The moving jaw of an eyelash curler carries a replaceable rubber pad up to a fixed edge. Datum: midway between the two guide posts, level with that edge beside them; z up the posts, the eye at +x. Millimetres, jaws shut.

- Posts: 2.3 diameter, at y = ±16. The jaw slides 8.1 down them and tilts by up to 11° on the way. Play on diameter: 0.1 to 0.3.
- Fixed edge: an arc of 18.2 radius bowing toward -x, climbing at 19° toward the middle from x = -1.8.
- Pads: 2.5 to 3 wide, 3 to 4 high, 32 to 35 long, curved to 18 radius; a 3.5 high pad just touches the edge. They are changed by hand, without glue.
- A 1.6 wire link is joined to the underside and pushes up with 44 N.
- Wiped with alcohol.
- 500,000 a year.

The pad needs a floor and two walls along a curve, so the jaw is a drawn trough. DC01 at 0.5 mm draws well and welds to the link. It is blanked, drawn, trimmed, pierced, tumbled and, once welded, nickel-chrome plated. Trimming leaves the rim square and burred, and the rim sits beside the eyelid, so the jaws are tumbled until the burr is gone and the rim's edges are round to about 0.1 mm. That leaves 0.3 mm of the 0.5 mm wall flat on top. A rim that still snags cotton wool goes back into the barrel, since plating would only build on a burr. The program draws the rim as trimmed, and the radius is a note for the tumbling.

The trough is 2.4 mm wide inside, so it squeezes a 2.5 mm pad by 0.1 mm and a 3 mm pad by 0.6 mm. Its floor climbs at 19° with the fixed edge. The walls stand at most 2.2 mm above the floor, so even a 3 mm pad is about 1 mm proud and the edge meets rubber first.

Each end is a round eye of 4.3 mm with a 2.6 mm hole, giving 0.3 mm of play on the post. The hole passes only through the 0.5 mm floor, so an 11° tilt takes up 0.14 mm and does not bind. The walls drop to 1.7 mm overall height at the eyes.

The floor has a 0.4 mm inside radius for the draw.

CAD program (FreeCAD, mm):

```python
"""Lower jaw. Here z = 0 is the underside of its eyes, 4.2 mm below the brief's datum; x and y are the same."""

from math import radians, sqrt, tan
import FreeCAD as App
import Part
from FreeCAD import Vector

SPAN = 32
ARC_R, SLANT, SLANT_X, SLANT_R = 18, 19, -1.8, 3
EYE_D, EYE_H, EYE_BLEND, RIM_H, RIM_SLANT = 4.3, 1.7, 4, 2.7, 27
JAW_T, FLOOR_R, GUIDE_D = 0.5, 0.4, 2.6  # the trough's wall, floor and guide holes
TROUGH_W = 2.4  # squeezes any refill from 2.5 to 3 wide
ARC_X = sqrt(ARC_R**2 - SPAN**2 / 4)  # centre of the arc through both posts
POSTS = [Vector(0, -SPAN / 2, 0), Vector(0, SPAN / 2, 0)]


def above(z, slant):
    """The room over a level that is square to the posts and climbs toward the middle of the arc."""
    far = SLANT_X - SPAN
    profile = [(SPAN, z), (SPAN, SPAN), (far, SPAN), (far, z + SPAN * tan(radians(slant))), (SLANT_X, z), (SPAN, z)]
    wire = Part.makePolygon([Vector(x, -SPAN, height) for x, height in profile])
    room = Part.Face(wire).extrude(Vector(0, 2 * SPAN, 0))
    bend = Vector(SLANT_X, 0, z)
    edge = min(room.Edges, key=lambda edge: edge.CenterOfMass.distanceToPoint(bend))
    return room.makeFillet(SLANT_R, [edge])


def toward(start, end, distance):
    """The point at a distance from start on the way to end."""
    return start + (end - start).normalize() * distance


def trough(wall):
    """The inside of the lower jaw grown by wall, with its sides run on upward."""
    centre = Vector(ARC_X, 0, 0)
    outer_r = ARC_R + TROUGH_W / 2 + wall
    inner_r = ARC_R - TROUGH_W / 2 - wall
    eye_r = EYE_D / 2 - JAW_T + wall
    blend_r = EYE_BLEND - wall

    eyes = []  # each from the arc's outer side round to its inner side
    ring_ends = {outer_r: [], inner_r: []}
    for post in POSTS:
        out = (post - centre).normalize()
        along = out.cross(Vector(0, 0, -post.y)).normalize()  # from the post into the arc
        blends = []
        eye_ends = []
        for ring_r, reach in [(outer_r, outer_r + blend_r), (inner_r, inner_r - blend_r)]:
            # centre of the blend that touches both the arc's side and the eye
            u = (reach**2 + ARC_R**2 - (eye_r + blend_r) ** 2) / (2 * ARC_R)
            blend = centre + out * u + along * sqrt(reach**2 - u**2)
            on_ring = toward(centre, blend, ring_r)
            on_eye = toward(post, blend, eye_r)
            middle = toward(blend, (on_ring + on_eye) * 0.5, blend_r)
            blends.append(Part.Arc(on_ring, middle, on_eye).toShape())
            ring_ends[ring_r].append(on_ring)
            eye_ends.append(on_eye)
        eye = Part.Arc(eye_ends[0], post - along * eye_r, eye_ends[1]).toShape()
        eyes.append([blends[0], eye, blends[1]])

    outer_side, inner_side = [
        Part.Arc(start, Vector(ARC_X - ring_r, 0, 0), end).toShape() for ring_r, (start, end) in ring_ends.items()
    ]
    plan = Part.Face(Part.Wire(eyes[0] + [inner_side] + eyes[1][::-1] + [outer_side]))
    body = plan.extrude(Vector(0, 0, SPAN)).translated(Vector(0, 0, -SPAN / 2))
    body = body.common(above(JAW_T - wall, SLANT))
    floor_edges = [edge for edge in body.Edges if edge.BoundBox.ZMax < SPAN / 4]
    return body.makeFillet(FLOOR_R + wall, floor_edges)


guides = Part.makeCompound([Part.makeCylinder(GUIDE_D / 2, SPAN, post + Vector(0, 0, -1)) for post in POSTS])

# The rim is drawn as trimmed: tumbling takes off the burr and rounds its edges to about 0.1 before plating
result = (
    trough(JAW_T)
    .cut(trough(0))
    .cut(above(RIM_H, SLANT))
    .cut(above(EYE_H, RIM_SLANT))
    .cut(guides)
)
Part.show(result)
```
